At each end of a turning welding fixture, this part links the fixture plate to an upright end disc of 240 mm diameter. Distances run along the turning axis from the fixture's middle. The fixture plate ends at 425 mm. Its top has three M12 threads at 375 mm, at 0 and ±75 mm across, and two 10 mm dowels at 405 mm, ±90 mm across, standing 12 mm proud of it. This part's seat is milled 0.5 mm deep into that top, from 334 mm to the plate's end and 222 mm wide. The disc's face is at 575 mm. It must be possible to shift the disc until it runs true, and then fix it for good. The worst load is 1.0 kN m of bending together with 0.9 kN m of twist. Each year needs 200.

This is a flat bar that laps the plate and butts on the disc. I cut it by laser from 20 mm S235, 240 × 220 mm, and weld it to the disc. It reaches back to 335 mm, so 90 mm lies on the fixture plate.

Bending gives 1.0 × 10⁶/(220 × 20²/6) = 68 MPa and twist about 33 MPa, comfortable for this steel before any gusset helps.

The M12 screws pass through slots of 24 × 14.5 mm. These let the bracket move 6 mm outward along the axis while it is trued; the edges of the milled seat stop it after 1 mm inward and 1 mm to either side. Only then are the dowel holes reamed together with the plate, so the position survives later dismantling. They are blind, 14 mm deep from below, which leaves 6 mm of steel over them to keep spatter out.

CAD program (CadQuery, mm):

```python
"""Bracket shelf."""

import cadquery as cq

SLIP = 0.02


def grid(xs, ys):
    return [(x, y) for x in xs for y in ys]


PLATE_T = 20
SHELF_FROM = 335
SHELF_TO = 575
SHELF_W = 220
SHELF_SLOTS = grid((375,), (-75, 0, 75))
SHELF_DOWELS = grid((405,), (-90, 90))

shelf = (
    cq.Workplane("XY")
    .moveTo(SHELF_FROM, 0)
    .box(SHELF_TO - SHELF_FROM, SHELF_W, PLATE_T, centered=(False, True, False))
    .pushPoints(SHELF_SLOTS)
    .slot2D(24, 14.5)
    .cutBlind(PLATE_T)
    .pushPoints(SHELF_DOWELS)
    .circle((10 + SLIP) / 2)
    .cutBlind(14)
)

result = shelf
```
